Inside a cabinet cooler a steel wall has cabinet air at 35 °C in front and outdoor air of up to 55 °C behind, and this lining slows the heat that comes through the wall's upright part below the fan. With x from the unit's middle and z from its underside, the wall is flat from a bend at z 720 upward and free between sealant beads at x -248 and 248; a fan bracket must bear on bare steel from z 904 up, and so must an electrical tray that, with cable glands and earth studs beside it, takes up the wall beyond x 60 and above z 815. Two cable glands with 15 mm hexagons sit at x 86 and 124, z 785, and are tightened from the front once the lining is on; the air passage in front is 136 mm deep, and 2,000 linings are needed a year.

Heat is the only load here, so I use closed-cell EPDM foam, which doesn't soak up moisture from the air. At 5 mm it conducts about 0.04 / 0.005 = 8 W/m²K. Over 0.071 m² and 20 K, no more than 8 x 0.071 x 20 = 11 W can pass. The foam takes only 4% of the passage's depth.

The outline is an L. A band 496 mm wide runs from z 721 to 813, under the tray, and its left part, 306 mm wide, goes on up to z 902. That leaves 2 mm to both tray and bracket, so neither is clamped on foam.

Each gland gets a 32 mm hole, which leaves 7 mm round the hexagon's corners for a socket. The holes are 38 mm apart, so a 6 mm web stays between them.

One adhesive-backed piece, cut on a steel-rule die, goes on in a single step, with the holes already in place.

CAD program (build123d, mm):

```python
"""Upper lining."""

from build123d import *

SHEET = 1.2  # every bend has an inside radius of one thickness
FOLD = 2 * SHEET
WIDTH = 508
HALF = WIDTH / 2
INNER = HALF - SHEET
INNER_FAN = (-107, 1018)
FAN_PLATE = 228
FAN_ROOM = SHEET + 135  # from the wall to the cover
PARTITION_Y, SLOPE_Z = SHEET + FAN_ROOM, (400, 720)
LINING_T = 5
LINING_GAP = 2
GLAND_ROOM = 32
BEAD_W = 2 * FOLD
SMALL_GLANDS = FAN_GLAND, SWITCH_GLAND, SENSOR_GLAND = [(236, 960), (124, 785), (86, 785)]
TRAY_X = (60, 222)
TRAY_Z = (815, 1136)


def facing(y):
    """The plane at y as seen from the front: x and z across it, its normal forward."""
    return Plane.XZ.offset(-y)


def flange(plane, edge, where, length, span, t=SHEET, ear=0):
    """A square bend and its leg at an edge (left, right, low, high) of a sheet that lies on the plane.
    where: the leg's outer face; length: outside, negative against the normal; ear: how far the leg overhangs its bend."""
    way, along = (plane.x_dir, plane.y_dir) if edge in ("left", "right") else (plane.y_dir, plane.x_dir)
    out = way * (1 if edge in ("right", "high") else -1)
    rise = plane.z_dir * (1 if length > 0 else -1)
    centre = plane.origin + way * where + along * sum(span) / 2 + plane.z_dir * t / 2 + rise * 1.5 * t - out * 2 * t
    section, half = Plane(centre, out, out.cross(rise)), (span[1] - span[0]) / 2
    with BuildPart() as part:
        with BuildSketch(section):
            Circle(2 * t)
            Circle(t, mode=Mode.SUBTRACT)
            Rectangle(3 * t, 3 * t, align=(Align.MIN, Align.MAX), mode=Mode.INTERSECT)
        extrude(amount=half, both=True)
        with BuildSketch(section), Locations((t, 0)):
            Rectangle(t, abs(length) - 2 * t, align=Align.MIN)
        extrude(amount=half + ear, both=True)
    return part.part


def panel(plane, u, v, t=SHEET, ear=0, openings=(), **flanges):
    """A sheet on the plane, u and v from outside to outside, with the outlines of its openings. Each flange is a length, or (length, from, to)."""
    flat_u = (u[0] + 2 * t * ("left" in flanges), u[1] - 2 * t * ("right" in flanges))
    flat_v = (v[0] + 2 * t * ("low" in flanges), v[1] - 2 * t * ("high" in flanges))
    edges = {"left": (u[0], flat_v), "right": (u[1], flat_v), "low": (v[0], flat_u), "high": (v[1], flat_u)}
    sizes = {edge: (size[0], size[1:]) if isinstance(size, tuple) else (size, edges[edge][1]) for edge, size in flanges.items()}
    with BuildSketch() as blank, Locations((flat_u[0], flat_v[0])):
        Rectangle(flat_u[1] - flat_u[0], flat_v[1] - flat_v[0], align=Align.MIN)
    with BuildPart() as part:
        extrude(plane * Face(blank.face().outer_wire(), openings), amount=t, dir=plane.z_dir, clean=False)
        if flanges:
            add([flange(plane, edge, edges[edge][0], *size, t, ear) for edge, size in sizes.items()], clean=not openings)
    return part.part


def pierce(plane, points, d, t=SHEET):
    """Cuts round holes through the sheet on the plane, in the piece that is being built."""
    with BuildSketch(plane) as holes, Locations(*points):
        Circle(d / 2)
    extrude(holes.sketch, amount=t, mode=Mode.SUBTRACT)


with BuildPart() as part:
    add(panel(facing(PARTITION_Y), (BEAD_W - INNER, INNER - BEAD_W), (SLOPE_Z[1] + LINING_GAP / 2, TRAY_Z[0] - LINING_GAP), LINING_T))
    add(panel(facing(PARTITION_Y), (BEAD_W - INNER, TRAY_X[0] - LINING_GAP), (SLOPE_Z[1] + LINING_GAP / 2, INNER_FAN[1] - FAN_PLATE / 2 - LINING_GAP), LINING_T))
    pierce(facing(PARTITION_Y), [SWITCH_GLAND, SENSOR_GLAND], GLAND_ROOM, LINING_T)

result = part.part
```
